In a gripper, a nut that cannot turn pulls a rod that can. Two ball bearings sit between them, and this part ties their outer rings to the rod. Distances run back from the front face of the rod's flange.

- The flange is 4.5 mm thick, with an M22 x 0.75 thread outside. Its rear rim bears on the first outer ring.
- The bearings, 12 x 21 x 5 mm each, lie side by side from 4.5 to 14.5 mm. The outer rings' faces are 18.75 to 21 mm across.
- Behind them comes the nut's 14.5 mm shoulder, then its 20 mm flange from 16.2 mm. Neither may be touched.
- All this slides and turns in a fixed 28 mm bore, greased.
- Load: 336 N pulling the rod backward, or pushing it forward.
- We need 500 a year.

A plain sleeve does this: a thread at one end, a lip at the other, and the outer rings clamped between lip and rod flange. Seat, relief and thread are turned in one chucking from free-cutting steel, so the bearings sit square to the rod.

The outside is 25 mm, which leaves 1.5 mm all round in the fixed bore. The thinnest wall, at the thread relief, is 1.35 mm. Its area is about 100 mm², so 336 N gives 3.4 MPa.

The lip is 1.2 mm thick and open to 18 mm. It covers the outer ring's face and clears the nut's shoulder by 1.75 mm. In shear it sees 336 / (π x 21 x 1.2) = 4.2 MPa. It ends at 15.7 mm, 0.5 mm short of the nut's flange.

The thread is only 3.6 mm long; the relief behind it runs just over the first bearing's edge, so the flange can clamp before the thread runs out.

The model, in FreeCAD:

```python
"""Swivel carrier. The rod's flange screws into it and clamps the outer rings against its lip."""

import FreeCAD as App
import Part
from FreeCAD import Vector

EDGE = 0.3
SWIVEL_BEARING = (12, 21, 5)  # 6801
FINE_RELIEF = 1.5
ROD_FLANGE_D = 22
ROD_FLANGE_T = 4.5
SWIVEL_L = 2 * SWIVEL_BEARING[2]
CARRIER_D, CARRIER_LIP_D, CARRIER_LIP_T, CARRIER_THREAD_L, CARRIER_RELIEF_D = 25, 18, 1.2, 3.6, 22.3


def turned(*points):
    """A solid of revolution about Z, from (diameter, z) corners."""
    corners = [Vector(d / 2, 0, z) for d, z in points]
    profile = Part.Face(Part.makePolygon(corners + corners[:1]))
    return profile.revolve(Vector(0, 0, 0), Vector(0, 0, 1), 360)


seat, lip_z, relief_z = SWIVEL_BEARING[1], ROD_FLANGE_T + SWIVEL_L, CARRIER_THREAD_L + FINE_RELIEF

result = turned((ROD_FLANGE_D, 0), (CARRIER_D - 2 * EDGE, 0), (CARRIER_D, EDGE), (CARRIER_D, lip_z + CARRIER_LIP_T),
                (CARRIER_LIP_D, lip_z + CARRIER_LIP_T), (CARRIER_LIP_D, lip_z), (seat, lip_z), (seat, relief_z),
                (CARRIER_RELIEF_D, relief_z), (CARRIER_RELIEF_D, CARRIER_THREAD_L), (ROD_FLANGE_D, CARRIER_THREAD_L))
Part.show(result)
```
